Two cable trunks, 13 and 6 mm thick, loop past the elbow of a robot arm. This guard, fixed to the upper arm, keeps them out of the gap between the arm and the turning elbow. Datum: the elbow's axis; x runs on along the arm, y rearward, z outward along the axis from the robot's middle plane.
- Two M5 threads at (17, 32) and (37, 18), in bosses whose faces are at z = 188.
- The arm's casting ends at x = 62.
- The turning elbow itself stays below z = 77 out to a radius of 132. Beyond that, a cable clamp on it sweeps past, up to z = 102. From this clamp both trunks run on along the elbow and sweep with it, in to a radius of 114 and up to z = 91.
- The trunks brush the guard's end, where a bought PVC trim for 4 mm plate clips on.
- 150 a year, with no press tools.

The guard needs a tab to bolt down and a wall across the gap, so one bend in a sheet makes it. I take 4 mm S355, which suits the trim, laser-cut and folded.

The tab lies on the bosses from x = 5 to 138. The wall turns down at y = 60 and reaches z = 80, which leaves 3 mm to the elbow, too little for a cable.

Two cut-outs keep it clear of its neighbours. The wall starts at x = 64, past the end of the casting. Beyond x = 85 it stops at z = 124, because the clamp and the trunks' run on the elbow sweep there: the full-depth part ends at a radius of √(85² + 64²) = 106.4 mm, over 7 mm inside the trunks' 114.

For the clamp alone, the outer cut-out could start at x = 115, where the full-depth part ends at a radius of √(115² + 64²) = 131.6 mm. But the wall's lower edge, at z = 80, would then strike the trunks by up to 11 mm as they sweep past. Cut from x = 85, the full-depth part is only 21 mm long, so I turn the elbow at assembly and check both that the wall clears the trunks and that the loop still stays out of the gap.

A 7 mm hole goes through the wall near its free end.

CAD program (build123d, mm):

```python
"""Top bracket. Here x counts from the shoulder's axis, 640 before the elbow's; y and z are the brief's."""

from build123d import *

ADD = Mode.ADD
CUT = Mode.SUBTRACT
WAYS = {"+X": (1, 0, 0), "-X": (-1, 0, 0), "+Y": (0, 1, 0), "-Y": (0, -1, 0), "+Z": (0, 0, 1), "-Z": (0, 0, -1)}
CLEAR = {3: 3.4, 4: 4.5, 5: 5.5, 6: 6.6, 8: 9, 10: 11, 16: 17.5}


def outline(*corners):
    """A face through corners (u, v) or (u, v, radius)."""
    if sum(a[0] * b[1] - a[1] * b[0] for a, b in zip(corners, corners[1:] + corners[:1])) < 0:
        corners = corners[::-1]
    with BuildSketch() as sketch:
        Polygon(*[c[:2] for c in corners], align=None)
        for corner in corners:
            if len(corner) > 2 and corner[2]:
                fillet(sketch.vertices().sort_by_distance((*corner[:2], 0))[0], corner[2])
    return sketch.sketch.face()


def rect(u0, u1, v0, v1, r=0):
    return outline((u0, v0, r), (u1, v0, r), (u1, v1, r), (u0, v1, r))


def disc(d, at=(0, 0)):
    return Face(Wire.make_circle(d / 2, Plane((*at, 0))))


def folded(t, *points):
    """The section of a sheet that lies left of the line through points; inner bend radius t."""
    ways = [(Vector(b) - Vector(a)).normalized() for a, b in zip(points, points[1:])]
    near, far = [], []
    for point, before, after in zip(points, ways[:1] + ways, ways + ways[-1:]):
        left = Vector(-before.Y - after.Y, before.X + after.X) / (1 + before.dot(after))
        turn = round(before.cross(after).Z, 6)
        near.append((*point, turn and (2 * t if turn > 0 else t)))
        far.append((point[0] + t * left.X, point[1] + t * left.Y, turn and (t if turn > 0 else 2 * t)))
    return outline(*near, *far[::-1])


def station(axis, at):
    """The plane across an axis; its u and v are the other two axes, in the order x, y, z."""
    return {"X": Plane.YZ.offset(at), "Y": Plane.XZ.offset(-at), "Z": Plane.XY.offset(at)}[axis]


def prism(axis, sketches, start, end, mode=ADD):
    sketches = sketches if isinstance(sketches, list) else [sketches]
    add([Solid.extrude(station(axis, start) * s, Vector(WAYS["+" + axis]) * (end - start)) for s in sketches], mode=mode)


def block(x0, x1, y0, y1, z0, z1, mode=ADD):
    prism("Z", rect(x0, x1, y0, y1), z0, z1, mode)


def rod(axis, points, d, start, end, mode=ADD):
    prism(axis, [disc(d, p) for p in points], start, end, mode)


TOP_BRACKET_Z, TOP_BRACKET_T, TOP_BRACKET_SCREWS = 188, 4, [(657, 32), (677, 18)]
TOP_BRACKET_Y, TOP_BRACKET_END, TOP_BRACKET_STEP = 60, 778, (725, 124)  # clamp and trunks sweep past under the step


def top_bracket_section():
    return folded(TOP_BRACKET_T, (4, TOP_BRACKET_Z), (TOP_BRACKET_Y, TOP_BRACKET_Z), (TOP_BRACKET_Y, 80))


z, (step, side) = TOP_BRACKET_Z, TOP_BRACKET_STEP
with BuildPart() as part:
    prism("X", top_bracket_section(), 645, TOP_BRACKET_END)
    block(640, 704, 50, 70, 70, z + 10, CUT)
    block(step, 790, 50, 70, 70, side, CUT)
    rod("Z", TOP_BRACKET_SCREWS, CLEAR[5], z, z + TOP_BRACKET_T, CUT)
    rod("Y", [(766, 157)], 7, 55, 65, CUT)

result = part.part
```
